- Cools a vacuum pump: draws air in from the front and blows it back over the pump, 165 m³/h.
- Datum: shoulder of the shaft; z forward, mm.
- Shaft: 24 up to the shoulder, then a stub 15.8 across and 13.9 long, with a flat 6.4 from the axis and an M6 thread in its end. A screw with a 22 mm washer holds the fan.
- Turns clockwise seen from the front, at 1,440 rpm.
- Ring round the fan: 174 bore, z −40.5 to 29.5. Screw heads behind reach z −37.75; a grille lies in front at z 32.5.
- Room air up to 40 °C.
- 1,500 a year; the tool must pay back within 3,000 pieces.

Seven twisted blades are a poor job for sheet metal and a simple one for a mould, so the fan is injection moulded in PA6-GF30. Seen along the shaft no blade overlaps the next, and the mould opens in one straight pull without slides.

The fan is 170 across, 2 mm clear of the ring, on a 64 mm hub. Each blade climbs 17 mm, at about 36° by the hub and 18° at the tip. Without slip that moves air at 3.5 to 4 m/s. The flow asked for needs 2.4 m/s through the blades, so some is left for the grilles' resistance.

The tip edges of all seven blades are left square, so that the blades balance each other. Rounding one blade's tip alone to 1.25 mm would take 0.05 g off at 83 mm from the axis, an unbalance of about 4 g·mm.

The hub is a hollow cup with 2.5 mm walls. Its boss is 14 long on a 13.9 stub, so the washer nips the plastic by 0.1 and then seats on steel. The flat in the bore drives the fan.

The part in CadQuery (millimetres):

```python
"""Fan. z = 0 is the hub's rear rim, 14 behind the shaft's shoulder; z points forward."""

import math
import cadquery as cq

FAN_D = 170
FAN_H = 28
FAN_HUB = 64
FAN_BOSS_L = 14
FAN_WALL = 2.5
BLADES = 7
FAN_BORE = 16
FAN_FLAT = 6.5
BLADE = ((28, 21), (87, 54))  # distance from the axis and width, at root and tip
BLADE_SPAN, FAN_BLEND = (3.5, 20.5), FAN_WALL / 2  # the hub stands past the blades, to take the fillets of their roots


def drafted(radius, height, taper):
    """A round body standing on z = 0, its seam between two blades."""
    return cq.Workplane("XY").circle(radius).extrude(height, taper=taper).rotate((0, 0, 0), (0, 0, 1), 180)


def around(shape):
    """One copy of the shape for each blade."""
    turns = [cq.Location((0, 0, 0), (0, 0, 1), 360 * k / BLADES) for k in range(BLADES)]
    return cq.Workplane(obj=cq.Compound.makeCompound([shape.moved(turn) for turn in turns]))


def blade_edges():
    """Trailing and leading edge of a blade's middle surface, at root and tip."""
    return [(cq.Vector(x, w / 2, BLADE_SPAN[0]), cq.Vector(x, -w / 2, BLADE_SPAN[1])) for x, w in BLADE]


def under_blades():
    """The room between each blade's middle surface and the hub's rim."""
    sections = [
        cq.Wire.makePolygon([a, b, cq.Vector(b.x, b.y - 1, 0), cq.Vector(a.x, a.y + 0.2, 0)], close=True)
        for a, b in blade_edges()
    ]
    return around(cq.Solid.makeLoft(sections, True))


def is_root(edge):
    return edge.geomType() == "BSPLINE" and abs(edge.Length() - chord) < FAN_WALL


half, foot = cq.Vector(0, 0, FAN_WALL * 0.6), FAN_H - FAN_BOSS_L
root = blade_edges()[0]
chord = (root[1] - root[0]).Length

blade = cq.Solid.makeLoft(
    [cq.Wire.makePolygon([a - half, a + half, b + half, b - half], close=True) for a, b in blade_edges()], True
)

fan = (
    under_blades()
    .intersect(drafted(FAN_HUB / 2 + 0.3, FAN_H, -1))  # here the hub's draft runs the other way
    .union(around(blade))
    .intersect(drafted(FAN_D / 2, FAN_H, 1))
    .union(drafted(FAN_HUB / 2, FAN_H, 1))
)
# roots of the blades; the tips all stay square, for balance
fan = fan.edges().filter(is_root).fillet(FAN_BLEND)
fan = fan.faces(">Z").edges().fillet(FAN_BLEND + FAN_WALL)

fan = fan.cut(drafted(FAN_HUB / 2 - FAN_WALL, FAN_H - FAN_WALL, 1))
boss = (
    cq.Workplane("XY", origin=(0, 0, foot))
    .circle(FAN_BORE / 2 + FAN_WALL)
    .extrude(FAN_BOSS_L - FAN_WALL, taper=-1)
)
fan = fan.union(boss)
fan = fan.edges().filter(lambda e: abs(e.Center().z - (FAN_H - FAN_WALL)) < 0.01).fillet(FAN_BLEND)

# the flat drives it
flat_y = math.sqrt((FAN_BORE / 2) ** 2 - FAN_FLAT**2)
bore_top = (
    cq.Workplane("XY", origin=(0, 0, FAN_H))
    .moveTo(FAN_FLAT, flat_y)
    .threePointArc((-FAN_BORE / 2, 0), (FAN_FLAT, -flat_y))
    .close()
    .val()
)
bore_foot = bore_top.offset2D(FAN_H * math.tan(math.radians(0.6)), "intersection")[0].moved(
    cq.Location((0, 0, -FAN_H))
)
fan = fan.cut(cq.Workplane(obj=cq.Solid.makeLoft([bore_top, bore_foot], True)))

result = fan
```
